A safety bar across a platform's end hinges on a guard post, and one piece must join bar to hinge and stop the bar both level and when lifted 75°. From the hinge pin's axis, which crosses the middle of a 40 mm square post leaning outward 13.5°, two 8 mm hinge plates, 42 mm apart astride the post, end on an upright plane 43.1 mm inboard; the bar, 38 mm in diameter, starts beyond that plane, 65 mm below the pin and 25 mm to one side of the post's middle. A 1,000 N push on the bar's tip, 1.39 m inboard of the pin, must be held outdoors, and 160 pieces are used a year.

The stop force sets the thickness. With the bar level, contact 94 mm below the pin means 1,000 × 1.39 / 0.094 = 14.8 kN against the post. With the bar lifted, the top edge bears only 38 mm from the pin, measured along the post, and the same push on the tip means 1,000 × 1.39 / 0.038 = 36.6 kN. Spread over the post's 40 mm, between hinge plates whose middles are 50 mm apart, that bends the piece with 18.3 kN × 15 mm = 275 N m. Even if only the 25 mm next to the edge carries it, a thickness of 15 mm gives 275,000 / (25 × 15² / 6) = 293 MPa, under the 355 MPa at which S355 yields. So the piece is a flat S355 plate 15 mm thick, laser cut.

Its two edges do the stopping. With the bar level, the foot meets the leaning post. Lifted to 75°, the top edge meets it, and that edge has to lie 0.7 mm above the pin's axis. The height is therefore 94.7 mm. Stopping short of upright means the bar falls shut when let go.

The width is 79 mm. One side is flush with the outer face of a hinge plate, and the other ends 6 mm beyond the bar, which leaves room for a weld all round it. The two corners on the bar's side have 10 mm radii.

The model, in build123d:

```python
"""Knee block. X runs across the post from its middle, toward the bar's side; Y runs up from the foot, 94 mm below the hinge pin's axis; Z runs inboard from the plane where the hinge plates end."""

import math
from build123d import *

def sin(angle):
    return math.sin(math.radians(angle))


def cos(angle):
    return math.cos(math.radians(angle))


def tan(angle):
    return math.tan(math.radians(angle))


GUARD_POST = (40, 40, 3)
GUARD_LEAN = 13.5
KNEE_BAR = (38, 6)
KNEE_ASIDE = 25
KNEE_SWING = 75
KNEE_FORK, KNEE_BLOCK_T, KNEE_FOOT = GUARD_POST[0] + 2, 15, 94  # the block's foot meets the post when the bar is level, its top when the bar is up
KNEE_PLATE_T = 8
KNEE_IN = GUARD_POST[1] / 2 / cos(GUARD_LEAN) + KNEE_FOOT * tan(GUARD_LEAN)
KNEE_TOP = (KNEE_IN * cos(KNEE_SWING - GUARD_LEAN) - GUARD_POST[1] / 2) / sin(KNEE_SWING - GUARD_LEAN)


def face_of(corners):
    """A face from corners (x, y) or (x, y, radius)."""
    points, edges, runs = [Vector(c[0], c[1]) for c in corners], [], []
    for i, corner in enumerate(corners):
        before, here, after = points[i - 1], points[i], points[(i + 1) % len(points)]
        a, b = (before - here).normalized(), (after - here).normalized()
        radius, half = corner[2] if len(corner) > 2 else 0, a.get_angle(b) / 2
        runs.append((here + a * (radius / tan(half)), here + (a + b).normalized() * (radius / sin(half) - radius), here + b * (radius / tan(half))) if radius else (here,))
    for i, run in enumerate(runs):
        edges += [Edge.make_three_point_arc(*run)] if len(run) == 3 else []
        edges.append(Edge.make_line(run[-1], runs[(i + 1) % len(runs)][0]))
    face = Face(Wire(edges))
    return face if face.normal_at().Z > 0 else -face


def outline(corners, mode=Mode.ADD):
    add(face_of(corners), mode=mode)


with BuildPart() as plate:
    with BuildSketch():
        near, far, height = -KNEE_FORK / 2 - KNEE_PLATE_T, KNEE_ASIDE + KNEE_BAR[0] / 2 + 6, KNEE_FOOT + KNEE_TOP
        outline([(near, 0), (far, 0, 10), (far, height, 10), (near, height)])
    extrude(amount=KNEE_BLOCK_T)

result = plate.part
```
